At each end of a small fuel cell stack a plate must gather the current and hand it to a wire. A stack gives 0.56 A, and a robot holds four such plates; we build ten robots a year.

The plate is clamped with 900 N between the last cell's carbon layer, up to 34 mm across, and an insulating ring 36 mm across. It is threaded over a hexagonal sleeve, 8.08 mm over the corners, along whose flats hydrogen must pass. The wire comes with a standard receptacle for a blade 4.8 mm wide, 0.5 mm thick and 8 mm long, which must stand clear of the 36 mm ring.

The surroundings are warm, wet and slightly acid, with air at the rim. Contact with the carbon must stay good for years. The stack's supporting surface lies 19 mm below the axis; the blade can point anywhere above it except toward the robot's other stack, whose rim is only 10 mm away.

If the plate has the blade's thickness, disc and terminal can be one flat piece with no joint to corrode. So it is 0.5 mm sheet, laser cut; forty a year don't pay for a stamping tool.

Bare copper or brass would corrode in the wet cell. I use stainless steel 316, polished to take off the burr, and plated with 0.1 µm of gold, since stainless steel's own oxide film makes poor contact with carbon.

The disc is 36 mm across, which covers the carbon layer and matches the insulating ring. Its bore is 8.3 mm: it centres on the sleeve's corners with 0.2 mm of play and leaves the flats open to the gas. The blade, 4.8 mm wide, stands 8 mm out from the rim, and its corners are chamfered by 0.8 mm to find the receptacle.

The model, in CadQuery:

```python
"""Collector. An end cell's plate, of gold-plated stainless steel 316, with a blade for the wire."""

import cadquery as cq

STACK_D = 36
FOIL = 0.5
BLADE_W = 4.8
BLADE_L = 8
GALLERY_D = 8.3

blade = (
    cq.Workplane("XY")
    .box(STACK_D / 2 + BLADE_L, BLADE_W, FOIL, centered=(False, True, False))
    .edges("|Z and >X")
    .chamfer(0.8)
)

result = (
    cq.Workplane("XY")
    .circle(STACK_D / 2)
    .extrude(FOIL)
    .union(blade)
    .cut(cq.Workplane("XY").circle(GALLERY_D / 2).extrude(FOIL))
)
```
